In a robot's electronics bay a second level is needed above the computer and two converters, for a fuse block, a safety relay and a control board.

Datum: shelf's top face, midway between four M4 threads at x ±120, y ±68 mm (y to the rear).
- Below: equipment up to 48 mm high within x ±90; its cables arch to 75 mm, and leave to front and rear
- On top, fuse block and relay: M4 threads at x ±8 and ±96, y 51
- On top, control board: stand-offs for M3 at x ±75, y 9 and y −71
- Posts stand 129 mm to each side of the middle; the shelf ends at y 85
- Top surface no higher than 110 mm
- Load 0.5 kg, with jolts of 3 g
- Everything on top is screwed from above, with no access below
- 300 a year

Cables must leave to front and rear, so I leave those sides open: a table with two legs, folded from one 2 mm sheet of 5052-H32. This alloy folds well at an inside radius of one thickness.

The table is 216 mm wide, 166 long and 90 high. Underneath, 88 mm are free, 13 more than the cables need. The feet reach 128 mm out, just inside the posts, and have 4.5 mm holes for the shelf's threads.

Nobody can hold a nut underneath, and 2 mm of aluminium gives too short a thread. The top therefore has four 5.4 mm holes for M4 clinch nuts and four 4.2 mm holes for pressed-in board pillars. They are reamed, because pressed parts need a close hole.

A 3 g jolt on 0.5 kg is 15 N. Across the 212 mm span that bends the top with about 800 N mm, and 166 × 2² / 6 = 111 mm³ takes it at about 7 MPa.

CAD program (FreeCAD, mm):

```python
"""Equipment bridge."""

import FreeCAD as App
import Part
from FreeCAD import Vector

SIDES = (1, -1)
CORNERS = ((1, -1), (-1, -1), (1, 1), (-1, 1))
CLEAR = {3: 3.4, 4: 4.5, 5: 5.5, 6: 6.6, 8: 9}  # clearance holes, ISO 273 medium
BRIDGE_W, BRIDGE_Y, BRIDGE_H, BRIDGE_T, BRIDGE_FOOT, BRIDGE_SCREW = 216, (28, 194), 90, 2, 128, (120, 68)
CLINCH_D = 5.4
BRIDGE_MID = sum(BRIDGE_Y) / 2
PILLAR_D = 4.2
CONTROL_BOARD = (160, 90)
CONTROL_Y = 80
BOARD_HOLE_IN = 5
EAR = 12
UNITS = {  # size, and place in x and y
    "Fuse block": ((76, 56, 30), (-52, 162)),
    "Safety relay": ((76, 56, 30), (52, 162)),
}


def rounded(corners):
    """A closed wire through square corners, each given as (point, radius)."""
    arcs, ends = [], []
    for k, (p, r) in enumerate(corners):
        before, after = corners[k - 1][0], corners[(k + 1) % len(corners)][0]
        a = p + (before - p).normalize() * r
        b = p + (after - p).normalize() * r
        ends.append((a, b))
        if r:
            centre = a + b - p
            middle = centre + (p - centre).normalize() * r
            arcs.append(Part.Arc(a, middle, b).toShape())
        else:
            arcs.append(None)
    edges = []
    for k, arc in enumerate(arcs):
        edges.append(Part.LineSegment(ends[k - 1][1], ends[k][0]).toShape())
        if arc:
            edges.append(arc)
    return Part.Wire(edges)


def hat(width, height, foot, thickness, length):
    """A hat section on z = 0: width and height outside, feet out to foot on each side."""
    out, t = width / 2, thickness
    inner, outer = t, 2 * t  # bend radii
    outline = [
        (-foot, 0, 0), (-out + t, 0, outer), (-out + t, height - t, inner),
        (out - t, height - t, inner), (out - t, 0, outer), (foot, 0, 0),
        (foot, t, 0), (out, t, inner), (out, height, outer),
        (-out, height, outer), (-out, t, inner), (-foot, t, 0),
    ]
    wire = rounded([(Vector(x, -length / 2, z), r) for x, z, r in outline])
    return Part.Face(wire).extrude(Vector(0, length, 0))


def holes(pattern, height):
    """Drills for round holes from {diameter: places}, through everything from z = 0 to height."""
    return [Part.makeCylinder(d / 2, height + 2, Vector(x, y, -1)) for d, places in pattern.items() for x, y in places]


def ears(*names):
    """Where these units' two screws stand, in x and y."""
    points = []
    for name in names:
        size, (x, y) = UNITS[name]
        points += [(x + s * (size[0] + EAR) / 2, y) for s in SIDES]
    return points


def board_holes(size, y=0):
    return [(a * (size[0] / 2 - BOARD_HOLE_IN), y + b * (size[1] / 2 - BOARD_HOLE_IN)) for a, b in CORNERS]


BRIDGE_FEET = [(x * BRIDGE_SCREW[0], y * BRIDGE_SCREW[1]) for x, y in CORNERS]
BRIDGE_UNITS = ("Fuse block", "Safety relay")
BRIDGE_NUTS = [(x, y - BRIDGE_MID) for x, y in ears(*BRIDGE_UNITS)]
BRIDGE_PILLARS = board_holes(CONTROL_BOARD, CONTROL_Y - BRIDGE_MID)

bridge = hat(BRIDGE_W, BRIDGE_H, BRIDGE_FOOT, BRIDGE_T, BRIDGE_Y[1] - BRIDGE_Y[0])
bridge = bridge.cut(holes({CLEAR[4]: BRIDGE_FEET, CLINCH_D: BRIDGE_NUTS, PILLAR_D: BRIDGE_PILLARS}, BRIDGE_H))

result = bridge
Part.show(result)
```
